All lines to the robot end at the rear of its base, on the part we want from you. Give positions from the centreline and the base's underside.

- It closes a box whose rim runs ±163 mm wide and up to 335 mm high; stay above 28 mm. The room behind is ±145 mm wide, from 48 to 313 mm high.
- The rim has M6 threads at ±154 (heights 60, 185, 300) and ±60 (heights 39, 324), under a foam gasket.
- One motor socket: body 110 × 34 mm, flange 144 × 45, M3 screws at 130 × 32.
- Three round sockets: body 20.5 mm, flange 32 square, M3 screws at 25 × 25.
- One air fitting M12 and one M8 earth bolt.
- Inside, a 130 × 150 mm circuit board on M3 spacers at 120 × 140.

Plugs are pushed and pulled by hand. IP65, wood dust. 3,000 a year.

Everything here hangs on one flat sheet, so the layout is the design. The board gets the upper area on one side, centred at 72 mm across and 206 mm up. The motor socket goes below it, at 20 and 100 mm, and its body stays 14 mm clear of the board's edge. The three round sockets and the air fitting stand on the other side, where their rear ends miss the board. The earth bolt sits low at 115 and 80 mm.

The sheet is 3 mm S235. That gives an M3 thread six turns, so the 16 socket screws and the four board spacers go straight into the panel. Only the earth bolt and the air fitting need nuts inside.

The outline is 326 by 305 mm with 6 mm corners, and matches the rim. Ten 6.6 mm holes take the M6 screws. Laser cutting makes outline and cut-outs in one pass; then the M3 holes are drilled and tapped. The finish is powder coating, with bare metal left at the earth bolt and the board spacers. The 16 threads for the socket screws are plugged for it as well, since a coat of 0.06 mm or more on their flanks would jam an M3 screw.

The part in build123d (millimetres):

```python
"""Connector panel, lying flat: x runs from the centreline to the robot's left, y up from the base's underside, and z from the outer face into the box."""

import math
from collections import namedtuple
from functools import cache
from build123d import *

PITCH = {3: 0.5, 4: 0.7, 5: 0.8, 6: 1, 8: 1.25, 10: 1.5, 12: 1.75, 16: 2, 20: 2.5, 24: 3}
CLEAR = {3: 3.4, 4: 4.5, 5: 5.5, 6: 6.6, 8: 9, 10: 11, 12: 13.5, 16: 17.5, 20: 22, 24: 26}
BOX_HALF = 163
BOX_TOP = 335
SHEET = 3
PANEL_FOOT = 30
PANEL_SCREWS = [(y, z) for z in (60, 185, 300) for y in (-154, 154)] + [(y, z) for z in (39, 324) for y in (-60, 60)]
MOTOR_SOCKET, AIR_PORT, EARTH_BOLT = (20, 100), (-100, 255), (115, 80)  # across from the centreline, up from the base's underside
ROUND_SOCKETS = DATA_SOCKET, TOOL_SOCKET, SPINDLE_SOCKET = (-30, 258), (-95, 205), (-95, 150)
MOTOR_CUTOUT, MOTOR_SOCKET_HOLES, ROUND_CUTOUT, ROUND_SOCKET_HOLES = (112, 36), (130, 32), 22, (25, 25)  # Han 24 B and M23 flanges
BOARD_AT = (72, 206)
BOARD_HOLES = (120, 140)
ADD, CUT = Mode.ADD, Mode.SUBTRACT
Z = Vector(0, 0, 1)
Drilling = namedtuple("Drilling", "at along d depth thread tapped seat ream pitch", defaults=(0, 0, None, False, 0))


def corners_of(size):
    return [(i * size[0] / 2, j * size[1] / 2) for i in (1, -1) for j in (1, -1)]


def corners(profile):
    """Each corner of a closed profile as one point, the two ends of its chamfer, or three points of its arc."""
    points, out = [Vector(*p[:2]) for p in profile], []
    for k, p in enumerate(points):
        size = profile[k][2] if len(profile[k]) > 2 else 0
        a, b = (points[k - 1] - p).normalized(), (points[(k + 1) % len(points)] - p).normalized()
        if size >= 0:
            out.append([p + a * size, p + b * size] if size else [p])
        else:
            half = math.radians(a.get_angle(b)) / 2
            out.append([p - a * size / math.tan(half), p - (a + b).normalized() * size * (1 / math.sin(half) - 1), p - b * size / math.tan(half)])
    return out


def sketch(profile, at=Plane.XY):
    turns = corners(profile)
    with BuildSketch(at) as face:
        with BuildLine():
            for before, corner in zip(turns[-1:] + turns, turns):
                Line(before[-1], corner[0])
                if len(corner) > 1:
                    (Line if len(corner) == 2 else ThreePointArc)(*corner)
        make_face()
    return face.sketch


def oblong(u0, u1, v0, v1, r=0):
    return [(u0, v0, -r), (u1, v0, -r), (u1, v1, -r), (u0, v1, -r)]


def turn(profile, at=Plane.XY, mode=ADD):
    revolve(sketch(profile, Plane(at.origin, at.x_dir, -at.y_dir)), Axis(at.origin, at.z_dir), mode=mode)


def tapped(at, along, size, length, seat=None, pitch=0):
    lead = pitch or PITCH[size]
    return Drilling(Vector(at), Vector(along), round(size - lead + 0.001 * (size == 8), 1), length + 3 * lead, size, length, seat, False, pitch)


def tapped_through(at, along, size, length, pitch=0):
    return tapped(at, along, size, length + 2 * (pitch or PITCH[size]), pitch=pitch)


def drill_size(h):
    return round(h.d) - (0.2 if h.d < 13 else 0.5) if h.ream else h.d


def drill(holes):
    """Cuts holes with their drill points, threads at the major diameter, and seats (diameter, height above the mouth)."""
    cutters = []
    for h in holes:
        r, tip = h.d / 2, drill_size(h) / 2
        wall = [(h.thread / 2, 0), (h.thread / 2, h.tapped), (r, h.tapped)] if h.thread else [(r, 0)]
        mouth = [(0, -h.seat[1]), (h.seat[0] / 2, -h.seat[1]), (h.seat[0] / 2, 0)] if h.seat else [(0, 0)]
        cutters.append(Plane(h.at, z_dir=h.along).location * turned((*mouth, *wall, (r, h.depth), *[(tip, h.depth)] * h.ream, (0, h.depth + 0.6 * tip))))
    add(cutters, mode=CUT)


@cache
def turned(profile):
    with BuildPart() as part:
        turn(profile)
    return part.part


def around(centre, size):
    return [(centre[0] + u, centre[1] + v) for u, v in corners_of(size)]


SOCKET_SCREWS = around(MOTOR_SOCKET, MOTOR_SOCKET_HOLES) + [p for centre in ROUND_SOCKETS for p in around(centre, ROUND_SOCKET_HOLES)]
PANEL_HOLES = [tapped_through((*p, SHEET), -Z, 3, SHEET) for p in around(BOARD_AT, BOARD_HOLES) + SOCKET_SCREWS]


def panel_flat():
    with BuildSketch() as flat:
        add(sketch(oblong(-BOX_HALF, BOX_HALF, PANEL_FOOT, BOX_TOP, 6)))
        with Locations(PANEL_SCREWS):
            Circle(CLEAR[6] / 2, mode=CUT)
        with Locations(MOTOR_SOCKET):
            RectangleRounded(*MOTOR_CUTOUT, 3, mode=CUT)
        with Locations(*ROUND_SOCKETS):
            Circle(ROUND_CUTOUT / 2, mode=CUT)
        with Locations(AIR_PORT):
            Circle(6.25, mode=CUT)
        with Locations(EARTH_BOLT):
            Circle(CLEAR[8] / 2, mode=CUT)
    return flat.sketch


with BuildPart() as panel:
    extrude(panel_flat(), SHEET)
    drill(PANEL_HOLES)

result = panel.part
```
